- Carries three magnetic sensors and a thermistor over the coil ends of a motor, and joins them to a six-core lead.
- Datum: motor axis; 0 degrees at the middle sensor; heights from the stator's end face.
- Four posts 7.5 mm high with 1.2 mm pegs, at 49 mm radius, at plus and minus 20 and 46.7 degrees.
- Sensors hang below at 49.2 mm radius, at 0 and plus and minus 40 degrees. Each has three 0.4 mm square legs, 1.27 mm apart across the radius.
- Thermistor at 38.6 mm radius and 26.7 degrees: two 0.4 mm legs, 1.27 mm apart along the radius.
- The lead arrives at 34 mm radius and 80 degrees; its cores are 0.7 mm over the insulation.
- Wires occupy the room inside 36 mm radius, and up to 6.5 mm height below the board.
- Turning parts begin at 52.5 mm radius and 13.5 mm height.
- Hot air from a winding at about 125 °C. 5,000 a year.

All three sensors must keep their angles to one another, so they share one board: an arc of 1.2 mm FR4, routed and drilled.

It spans 36.5 to 51 mm radius. That clears the wires inside and leaves 1.5 mm to the turning parts outside. It runs from -50 to 66 degrees; the longer end makes room for the lead.

- Four 1.4 mm holes drop over the pegs with 0.1 mm of play all round.
- The sensor and thermistor legs get 0.75 mm holes, since a 0.4 mm square leg measures 0.57 mm across its corners.
- The six cores are soldered straight into 0.6 mm holes, because a small connector would suffer in this heat. The holes lie 3.6 mm apart in a straight row, centred at 49 degrees near the inner edge, where the lead comes in.

CAD program (CadQuery, mm):

```python
"""Hall board. z = 0 is its underside, 7.5 mm above the stator's end face."""

import math
import cadquery as cq

SLOTS = 27
TIP_R = 48.2
SLOT_PITCH = 360 / SLOTS
HALL_ANGLES = (-3 * SLOT_PITCH, 0, 3 * SLOT_PITCH)  # 120 electrical degrees apart
LIP_T = 1.6
PEG_D = 1.2
POST_ANGLES = [k * SLOT_PITCH for k in (-3.5, -1.5, 1.5, 3.5)]
PEG_R = TIP_R + LIP_T / 2
HALL_RADII = (36.5, 51)
HALL_SPAN = (-50, 66)
HALL_T = 1.2
SENSOR_R = 49.2
LEG_PITCH = 1.27
LEG_HOLE = 0.75
BEAD_R = 38.6
BEAD_ANGLE = 2 * SLOT_PITCH
PADS_R, PADS_ANGLE, PAD_PITCH, PAD_HOLE, HALL_WAYS = 38.7, 49, 3.6, 0.6, 6  # the lead's cores are soldered through these holes


def polar(r, angle, z=0):
    return cq.Vector(r * math.cos(math.radians(angle)), r * math.sin(math.radians(angle)), z)


def sensor_legs(angle):
    return [polar(SENSOR_R, angle) + polar(k * LEG_PITCH, angle + 90) for k in (-1, 0, 1)]


def core_pads():
    """The holes of the Hall lead's cores: thermistor, U, V, W, 5 V, ground."""
    return [polar(PADS_R, PADS_ANGLE) + polar((k - (HALL_WAYS - 1) / 2) * PAD_PITCH, PADS_ANGLE + 90) for k in range(HALL_WAYS)]


inner, outer = [[polar(r, a) for a in (HALL_SPAN[0], sum(HALL_SPAN) / 2, HALL_SPAN[1])] for r in HALL_RADII]
legs = [leg for a in HALL_ANGLES for leg in sensor_legs(a)]
bead_legs = [polar(BEAD_R + k * LEG_PITCH / 2, BEAD_ANGLE) for k in (-1, 1)]

board = (
    cq.Workplane("XY")
    .moveTo(inner[0].x, inner[0].y)
    .threePointArc(inner[1], inner[2])
    .lineTo(outer[2].x, outer[2].y)
    .threePointArc(outer[1], outer[0])
    .close()
    .pushPoints([polar(PEG_R, a) for a in POST_ANGLES])
    .circle(PEG_D / 2 + 0.1)
    .pushPoints(legs + bead_legs)
    .circle(LEG_HOLE / 2)
    .pushPoints(core_pads())
    .circle(PAD_HOLE / 2)
    .extrude(HALL_T)
)

result = board
```
